- Steadies the left wall of a thin sheet cover on a lifting column, between the cover's lower screws and its top.
- Datum: the front face of the column's main plate, with y forward from it; x to the right from the inner face of the cover's left wall.
- Main plate: clear hole for M4 at x = 5, coming from behind.
- Cover: 1.5 thick, with clear holes for M4 at y = 26.5 and 54.5, level with the main plate's hole.
- A motor cable passes at x = 11.5.
- Load: a hand or a knock pushing the wall inward with 100 N at the farther hole.
- The cover comes off forward for service. One per machine, 150 a year.

This is a small cantilever: 100 N at 54.5 mm makes 5.5 N m at the plate. The cable leaves 11.5 mm of width, so I take flat bar 10 wide and 12 high, which keeps 1.5 mm clear. Bending at the root is 5,450 / 200 = 27 MPa, low for aluminium 6061.

One M4 screw from behind holds it, in a thread 11 deep in the sawn end. The bar pries on its edge 5 mm from the screw, so the screw needs about 1.1 kN of clamping, which an M4 gives. The cover's own two screws keep the bar from turning.

At 64 long the bar reaches 9.5 mm past the farther hole. Both cover threads run right through its width, so they can be tapped from one side. It is cut from stock, drilled and tapped.

The part in build123d (millimetres):

```python
"""Cover stay, drawn where it sits on the column, whose middle is x = 0: the brief's zero is at x = -59.5, y = -93.5, and forward is -y here."""

from typing import NamedTuple
from build123d import *

GUIDE_H = 24
TALL_GUIDE_H = 28  # HGH15 blocks on the lift
RAIL_CUT, BLOCK_CUT = 1, 0.5  # seats milled into the extrusions; a rail lies against the shoulder of its seat
CHANNEL_Y = (8, 70)
FRONT_SEAT = CHANNEL_Y[0] + RAIL_CUT
ANGLE_T = 8
WEB_Y = FRONT_SEAT - GUIDE_H + BLOCK_CUT - ANGLE_T
WEB_SEAT = WEB_Y + RAIL_CUT
PLATE_T = 10
BACK_REAR = WEB_SEAT - GUIDE_H
BACK_FRONT = BACK_REAR - PLATE_T
SLIDE_REAR = BACK_FRONT - TALL_GUIDE_H
SLIDE_FRONT = SLIDE_REAR - PLATE_T
COVER_T = 1.5
COVER_HALF = 61
COVER_IN = COVER_HALF - COVER_T
STAY_SCREW_YS = (-148, -120)
STAY_Z = 340
STAY = (10, 64, 12)
X = (1, 0, 0)
FRONT = (0, -1, 0)
THREAD_PITCH = {3: 0.5, 4: 0.7, 5: 0.8, 6: 1, 8: 1.25, 10: 1.5}
CLEARANCE = {3: 3.4, 4: 4.5, 5: 5.5, 6: 6.6, 8: 9}
SUNK_HEAD = 2.24  # ISO 10642 head, in thread diameters


class Holes(NamedTuple):
    """A row of like holes, each from its mouth along one direction."""
    points: list
    along: tuple
    d: float
    depth: float
    kind: str  # plain, sunk, reamed, tapped (through) or blind (tapped)
    fine: float = 0  # the pitch of a fine thread


def plain(points, along, d, depth):
    return Holes(list(points), along, d, depth, "plain")


def clear(points, along, size, depth):
    return plain(points, along, CLEARANCE[size], depth)


def tapped(points, along, size, depth, fine=0):
    return Holes(list(points), along, size, depth, "tapped", fine)


def blind(points, along, size, depth):
    return Holes(list(points), along, size, depth, "blind")


def behind(row):
    """Where a row of through holes comes out."""
    return [tuple(Vector(p) + Vector(row.along) * row.depth) for p in row.points]


def row_of(count, pitch, middle=0):
    return [middle + (k - (count - 1) / 2) * pitch for k in range(count)]


def facing(point, out, x_dir=None):
    return Plane(origin=point, x_dir=x_dir, z_dir=out).location


def drill(*rows):
    for row in rows:
        r = row.d / 2
        if row.kind == "sunk":
            bore, head = CLEARANCE[row.d] / 2, SUNK_HEAD * r
            wall = [(head, 0), (bore, bore - head), (bore, -row.depth), (0, -row.depth)]
        elif row.kind == "blind":
            pitch = THREAD_PITCH[row.d]
            core, floor = r - pitch / 2, -row.depth - 3 * pitch
            wall = [(r, 0), (r, -row.depth), (core, -row.depth), (core, floor), (0, floor - 0.6 * core)]
        elif row.kind == "reamed":
            wall = [(r, 0), (r, -row.depth - 1), (0, -row.depth - 1 - 0.6 * r)]
        else:
            wall = [(r, 0), (r, -row.depth), (0, -row.depth)]
        cutter = Solid.revolve(Face(Wire.make_polygon([(u, 0, v) for u, v in [(0, 0), *wall]])), 360, Axis.Z)
        with Locations(*[facing(p, -Vector(row.along)) for p in row.points]):
            add(cutter, mode=Mode.SUBTRACT)


def block(xs, ys, zs, mode=Mode.ADD):
    with Locations((min(xs), min(ys), min(zs))):
        Box(abs(xs[1] - xs[0]), abs(ys[1] - ys[0]), abs(zs[1] - zs[0]), align=Align.MIN, mode=mode)


COVER_STAY = clear([(-COVER_HALF, y, STAY_Z) for y in STAY_SCREW_YS], X, 4, COVER_T)
STAY_SCREW = clear([(STAY[0] / 2 - COVER_IN, SLIDE_REAR, STAY_Z)], FRONT, 4, PLATE_T)
STAY_HOLES = [blind(behind(STAY_SCREW), FRONT, 4, 11), tapped(behind(COVER_STAY), X, 4, STAY[0])]

with BuildPart() as part:
    block((-COVER_IN, STAY[0] - COVER_IN), (SLIDE_FRONT - STAY[1], SLIDE_FRONT), row_of(2, STAY[2], STAY_Z))
    drill(*STAY_HOLES)

result = part.part
```
